- Cushions the left shoulder strap of a worn arm support. If the hip belt is slack, the strap carries half the set's weight, about 22 N.
- Datum: middle of the hip belt's inner face at the back. Points are left / forward / up, in mm.
- It starts on the back pad at 108 / 47 / 517 and crosses the shoulder at 124 / 106 / 544.
- It passes the chest strap's glide at 131 / 212 / 417.
- It ends just above a strap adjuster, 32 wide, at 161 / 215 / 236.
- A webbing 25 wide runs down its front from the chest to the adjuster.
- Cloth covers both faces, and an edge tape laps 4.5 onto each.
- The arm must be able to cross the chest.
- Rain, sweat, washing. 50 a year.

The load is small, so width matters more than thickness. I take 5 mm closed-cell foam, which bends over the shoulder by itself and doesn't hold water.

Over the shoulder the pad is 70 mm wide to spread the pull. It narrows to 62 mm at the chest glide, which keeps it out of the way of an arm crossing the chest, and to 50 mm lower down. At the end it is 42 mm. That leaves 8.5 mm on each side of the 25 mm webbing, enough for the 4.5 mm lap of the edge tape. It stops 14 mm above the adjuster, so the buckle stays free.

The outline follows the strap's line as it lies when flattened, so one laser-cut piece drapes over all four points without a seam or a mould.

CAD program (FreeCAD, mm):

```python
"""Left shoulder foam.

The origin isn't the brief's datum: it is the middle of the end on the back pad, on the face toward the wearer.
There x runs up the strap, y to the wearer's left and z away from the wearer.
"""

import math
import FreeCAD as App
import Part
from FreeCAD import Vector

PLATE_T = 2
BAR_Z = 535
BACK_PATH = [(97, 32, 220)]  # flat, angle and radius of the forward curve
SLIDE_AT, SLIDE_X, SLIDE_TILT = 46, 104, 15  # strap slides, past the curve
BAR_T = 6
WEB = 1
CLOTH_T = 0.5
PAD_FOAM_T = 5
PAD_T = PAD_FOAM_T + 2 * CLOTH_T  # of the back pad and the shoulder pads
BACK_PAD_AT = PLATE_T + BAR_T
SHOULDER_TOP, SHOULDER_SLOPE = (124, 132, 804), 15
SHOULDER_WIDTHS, SHOULDER_RADII = (70, 70, 62, 50, 42), (40, 55, 35)
CHEST_Y, CHEST_Z, CHEST_LEAN, CHEST_PAD_AT = 245, 680, 20, 38
CHEST_PATH = [(90, -10, 20)]
LADDER_Z = 496
LADDER_OUT = 17
BELT_Y, BELT_Z = 26, 260
BELT_PATH = [(39, -16, 20), (90, -74, 56), (60, -45, 56), (42, -45, 56)]  # inner face, from the middle of the back
SOFT_T, FIRM_T, BELT_SHELL_T, WAIST_T = 3, 5, 1, 2
BELT_PAD_T = CLOTH_T + SOFT_T + FIRM_T
BELT_OUT = BELT_PAD_T + BELT_SHELL_T + WAIST_T
X, Y, Z = Vector(1, 0, 0), Vector(0, 1, 0), Vector(0, 0, 1)


def pos(x, y=0, z=0):
    return App.Placement(Vector(x, y, z), App.Rotation())


def rot(axis, angle):
    return App.Placement(Vector(0, 0, 0), App.Rotation(axis, angle))


FLIP = rot(X, 180)


def frame(origin, x, z):
    return App.Placement(origin, App.Rotation(x, z.cross(x), z, "ZXY"))


def outline(corners):
    """The face within corners (point, radius); a radius shrinks to what its sides leave it."""
    points, count = [c[0] for c in corners], len(corners)
    sides = [(points[k - 1] - p, points[(k + 1) % count] - p) for k, p in enumerate(points)]
    wanted = [c[1] / math.tan(a.getAngle(b) / 2) for c, (a, b) in zip(corners, sides)]
    arcs = []
    for k, (back, on) in enumerate(sides):
        reach = wanted[k] * min(1, back.Length / (wanted[k] + wanted[k - 1]), on.Length / (wanted[k] + wanted[(k + 1) % count]))
        half = back.getAngle(on) / 2
        a, b = back / back.Length, on / on.Length
        middle = (a + b).normalize() * (reach * (1 - math.sin(half)) / math.cos(half))
        arcs.append((points[k] + a * reach, points[k] + middle, points[k] + b * reach, reach))
    edges = []
    for k, (start, middle, end, reach) in enumerate(arcs):
        last = arcs[k - 1][2]
        if (start - last).Length > 1e-6:
            edges.append(Part.LineSegment(last, start).toShape())
        if reach > 1e-6:
            edges.append(Part.Arc(start, middle, end).toShape())
    return Part.Face(Part.Wire(edges))


# A bend is (start, angle, radius), toward -z
# start: where its zone begins in the flat, x across the zone; radius: inside


def allowance(bend, thick):
    """The length of flat that a bend takes up."""
    start, angle, radius = bend
    return math.radians(angle) * (radius + 0.5 * thick)


def swing(angle, radius):
    """From the start of a curve to its end; it turns toward +z if the angle is positive."""
    centre = pos(0, 0, math.copysign(radius, angle))
    return centre * rot(Y, -angle) * centre.inverse()


def past(bend, thick):
    """What a bend does to the flat beyond it."""
    start, angle, radius = bend
    return start * swing(-angle, radius) * pos(-allowance(bend, thick)) * start.inverse()


def after(path):
    """The frame at the end of a path of (flat, angle, radius)."""
    place = App.Placement()
    for flat, angle, radius in path:
        place = place * pos(flat) * swing(angle, radius)
    return place


def draped(place, planes, thick):
    """The bends that lead a strip from place over each (plane, inside radius), and the frames of its flats."""
    out, frames = [], [place]
    for target, radius in planes:
        plane = frames[-1].inverse() * target
        normal = plane.Rotation.multVec(Z)
        way, angle = Vector(normal.x, normal.y, 0).normalize(), math.acos(normal.z)
        reach = normal.dot(plane.Base) / math.sin(angle) - radius * math.tan(angle / 2)
        out.append((frame(way * reach, way, Z), math.degrees(angle), radius))
        frames.append(frames[-1] * past(out[-1], thick))
    return out, frames


def ribbon(middle, widths, end_radius, radius=200):
    """The face of a strap along a line of points."""
    last = len(middle) - 1
    left, right = [], []
    for k, (p, width) in enumerate(zip(middle, widths)):
        way = Vector(0, 0, 0)
        if k < last:
            way = way + (middle[k + 1] - p).normalize()
        if k > 0:
            way = way + (p - middle[k - 1]).normalize()
        side = Z.cross(way).normalize() * (width / 2)
        r = radius if 0 < k < last else end_radius
        left.append((p + side, r))
        right.append((p - side, r))
    return outline(right + left[::-1])


def between(face, start, x0, x1):
    """The face of a flat that lies between two lines across start's x."""
    corners = [Vector(x0, -600, 0), Vector(x1, -600, 0), Vector(x1, 600, 0), Vector(x0, 600, 0)]
    strip = Part.Face(Part.makePolygon(corners + corners[:1]))
    return face.common(strip.transformed(start.toMatrix())).Faces[0]


def rolled(face, bend, thick):
    """The solid that a strap's face becomes in a bend's zone, in the bend's own frame."""
    start, angle, radius = bend
    width = allowance(bend, thick)
    rate = math.radians(angle) / width
    # the sides run 1 mm past the zone, to cut right through the ring
    zone = between(face, start, -1, width + 1).transformed(start.inverse().toMatrix())
    low, high = zone.BoundBox.YMin - 1, zone.BoundBox.YMax + 1
    section = Part.Face(Part.makePolygon([Vector(0, low, 0), Vector(0, high, 0), Vector(0, high, thick), Vector(0, low, thick), Vector(0, low, 0)]))
    ring = section.revolve(Vector(0, 0, -radius), Y, angle)

    def curled(p, z):
        return Vector((radius + z) * math.sin(p.x * rate), p.y, (radius + z) * math.cos(p.x * rate) - radius)

    def curled_edge(points, z):
        curve = Part.BSplineCurve()
        curve.interpolate(Points=[curled(p, z) for p in points], Parameters=[float(k) for k in range(len(points))])
        return curve.toShape()

    knives = []
    for e in zone.Edges:
        if e.BoundBox.XLength > 0.1:
            points = e.discretize(9 + int(e.Length / 5))
            knives.append(Part.makeRuledSurface(curled_edge(points, -0.4), curled_edge(points, thick + 0.4)))
    pieces = ring.generalFuse(knives)[0]
    inside = curled(zone.CenterOfMass, thick / 2)
    return [s for s in pieces.Solids if s.isInside(inside, 1e-6, False)][0]


def formed(face, thick, bends):
    """A blank with all its bends made."""
    solids, rest, place = [], face, App.Placement()
    for bend in bends:
        start = bend[0]
        before = between(rest, start, -600, 0)
        solids.append(before.extrude(Vector(0, 0, thick)).transformed(place.toMatrix()))
        solids.append(rolled(face, bend, thick).transformed((place * start).toMatrix()))
        rest = between(rest, start, allowance(bend, thick), 600)
        place = place * past(bend, thick)
    solids.append(rest.extrude(Vector(0, 0, thick)).transformed(place.toMatrix()))
    return solids[0].multiFuse(solids[1:], 1e-4).removeSplitter()


BACK = frame(Vector(0, -PLATE_T, BAR_Z), Z, Y)
BACK_TOP = BACK * after(BACK_PATH)
BELT = frame(Vector(0, BELT_Y, BELT_Z), X, Vector(0, -1, 0))
LADDER = BELT * after(BELT_PATH[:3]) * pos(BELT_PATH[3][0] / 2, LADDER_Z - BELT_Z, BELT_OUT + WEB + LADDER_OUT) * rot(Z, -90)
CHEST = pos(0, CHEST_Y, CHEST_Z) * rot(X, CHEST_LEAN - 90)
GLIDE = CHEST * after(CHEST_PATH) * pos(CHEST_PAD_AT, 0, -WEB)
CHEST_PAD = GLIDE * rot(Z, 90)
SHOULDER = BACK_TOP * pos(SLIDE_AT, SLIDE_X + 4, BACK_PAD_AT + 2 * PAD_T) * rot(Z, SLIDE_TILT) * FLIP


def in_flat(place, point):
    p = (place.inverse() * point).Base
    return Vector(p.x, p.y, 0)


def shoulder_layer(lift, thick):
    """A layer of the right shoulder pad, so far off the wearer."""
    top, sunk = pos(*SHOULDER_TOP) * rot(Y, SHOULDER_SLOPE) * pos(0, 0, lift), pos(0, 0, lift - PAD_T)
    curves, flats = draped(SHOULDER * pos(0, 0, lift), zip((top, CHEST_PAD * sunk, LADDER * sunk), [radius + lift for radius in SHOULDER_RADII]), thick)
    middle = [Vector(0, 0, 0), in_flat(flats[1], top), in_flat(flats[2], CHEST_PAD), in_flat(flats[3], LADDER * pos(-50)), in_flat(flats[3], LADDER * pos(-14))]
    return formed(ribbon(middle, SHOULDER_WIDTHS, 12), thick, curves)


shape = shoulder_layer(CLOTH_T, PAD_FOAM_T)

result = shape.mirror(Vector(0, 0, 0), Y)
Part.show(result)
```
